- This bracket ties the thin outer shell of a drone's pod to its frame plate, near the nose on the starboard side.
- Datum: the plate's top face, midway between two 3.4 mm holes 22 mm apart. x points out to the shell, z up; y runs along the holes.
- Plate: 1.5 mm thick, screwed from below with 2.9 mm thread-forming screws, 9.5 mm long.
- Shell: two M3 screws, one above the other, enter from outside. Their seats behind the skin are at about x 30.5, y −2, z 71, leaning up 15°, and x 35.5, y 2, z 38, leaning up 4°.
- Threads must survive repeated removal of the shell; 6 mm long, 4 mm wide brass inserts are in stock.
- Load: about 3 N at each screw in a 3 g landing.
- Outdoor use, with vibration.
- Quantity: 100 a year.

Two screw seats at different angles would need several set-ups to mill, and 100 a year does not pay for a mould. I print the bracket in PA12, where the angles cost nothing.

A foot 9 mm thick gives the thread-forming screws their full grip through 2.3 mm holes. From its outer edge an upright web rises, 4 mm thick and 24 mm wide, and stops 10 mm above the upper seat. A 3 mm rib runs from the foot up the back of the web, so that it does not rock when a screw is pushed home.

Two 9 mm bosses reach out from the web, each along its own screw's axis. Their 3.6 mm holes are 9 mm deep: 6 mm for the melted-in insert, and the rest for the plastic that it pushes ahead. In holes as wide as the inserts, 4 mm, the knurls would find no plastic to bite, and the inserts could turn or pull out; 3.6 mm gives the knurl 0.2 mm a side.

The part in OpenSCAD (millimetres):

```openscad
// Nose bracket starboard. The origin is under the web's outer face, 20 mm from the brief's datum toward the shell.

$fn = 96;

BOSS_D = 9;
WEB_T = 4;
FOOT_T = 9;
FOOT_HOLES = [-11, 11];
PILOT = 2.3;  // for 2.9 thread-forming screws
FOOT_REACH = 20;
eps = 0.01;

// Outer ends of the screw bosses, square to the shell: position, [0, tilt, turn]
spots = [
    [[10.3862, -1.9692, 70.949], [0, 75.419, -0.632]],
    [[15.6138, 1.9692, 37.7821], [0, 85.855, 0.613]]
];
top = spots[0][0].z;
half = FOOT_HOLES[1] + 5;
back = -FOOT_REACH - 5;

module span(x, y, z) {
    translate([x[0], y[0], z[0]])
        cube([x[1] - x[0], y[1] - y[0], z[1] - z[0]]);
}

// A cylinder that goes down from a place.
module rod(d, depth, above = 0) {
    translate([0, 0, -depth])
        cylinder(d = d, h = depth + above);
}

module bracket() {
    difference() {
        union() {
            span([back, 0], [-half, half], [0, FOOT_T]);
            span([-WEB_T, 0], [-12, 12], [0, top + 10]);
            rotate([90, 0, 0])
                linear_extrude(3, center = true)
                    polygon([[back + 2, FOOT_T], [-WEB_T, FOOT_T], [-WEB_T, top - 8]]);
            for (p = spots)
                translate(p[0]) rotate(p[1])
                    rod(BOSS_D, p[0].x + WEB_T / 2);
        }
        for (p = spots)
            translate(p[0]) rotate(p[1])
                rod(3.6, 9, eps);  // 3.6 lets the knurls of 4 mm inserts bite
        for (y = FOOT_HOLES)
            translate([-FOOT_REACH, y, FOOT_T + eps])
                rod(PILOT, FOOT_T + 2 * eps);
    }
}

bracket();
```
